An upright hydraulic cylinder, 75 mm in diameter, rests against a plate with a half-round seat of 76 mm. This part closes the seat from behind and keeps the cylinder from swaying. No lifting force passes through it.

From the cylinder's axis, x across and y to the rear:

- The plate is 20 mm thick and ends flush at y = 0.
- It has two M6 threads at x = ±50, at half its thickness, running forward.
- A moving carriage plate passes close behind. It leaves room up to y = 67 within x = ±58, but only up to y = 25 outside that. Screw heads count.
- The cylinder must come out without disturbing anything else.
- One for each truck; 400 a year.

With only sway to resist, a plain half-ring is enough. It is laser-cut from 20 mm S355, the thickness of the plate that it meets, so the two form one collar.

The bore is 76 mm, which leaves 0.5 mm round the cylinder: it is steadied, not squeezed. The ring is 8 mm thick and reaches back to y = 46, well inside the carriage plate's gap.

On each side an ear runs out to x = ±57. The ears are 15 mm deep, and an M6 cap head adds 6 mm, so the screws end at y = 21, 4 mm clear of the passing plate. Their heads just clear the ring as well.

The 6.6 mm holes run through the plate's edge, so they are drilled after cutting. Two screws open the collar.

CAD program (FreeCAD, mm):

```python
"""Ram cap. Closes the yoke round the free-lift cylinder; its origin lies on the cylinder's axis."""

import FreeCAD as App
import Part
from FreeCAD import Vector

SIDES = (1, -1)
CLEAR = {3: 3.4, 4: 4.5, 5: 5.5, 6: 6.6, 8: 9, 10: 11, 12: 13.5, 16: 17.5}  # ISO 273 clearance holes
TIE_T = 20
FREE_D = 75
CLAMP_X = 50
CLAMP_EAR = 15


def drill(d, start, direction, length):
    return Part.makeCylinder(d / 2, length, start, direction)


# Half ring on the +y side, with a clamp ear at each end
cap = Part.makeCylinder((FREE_D + 17) / 2, TIE_T, Vector(0, 0, 0), Vector(0, 0, 1), 180)
ears = Part.makeBox(2 * (CLAMP_X + 7), CLAMP_EAR, TIE_T, Vector(-CLAMP_X - 7, 0, 0))
corners = [
    e for e in ears.Edges
    if e.BoundBox.ZLength > TIE_T / 2 and abs(e.CenterOfMass.y - CLAMP_EAR) < 1e-6
]
ears = ears.makeFillet(1.5, corners)
cap = cap.fuse(ears).removeSplitter()

cap = cap.cut(drill(FREE_D + 1, Vector(0, 0, -1), Vector(0, 0, 1), TIE_T + 2))
for s in SIDES:
    cap = cap.cut(drill(CLEAR[6], Vector(s * CLAMP_X, -1, TIE_T / 2), Vector(0, 1, 0), CLAMP_EAR + 2))

result = cap.removeSplitter()
Part.show(result)
```
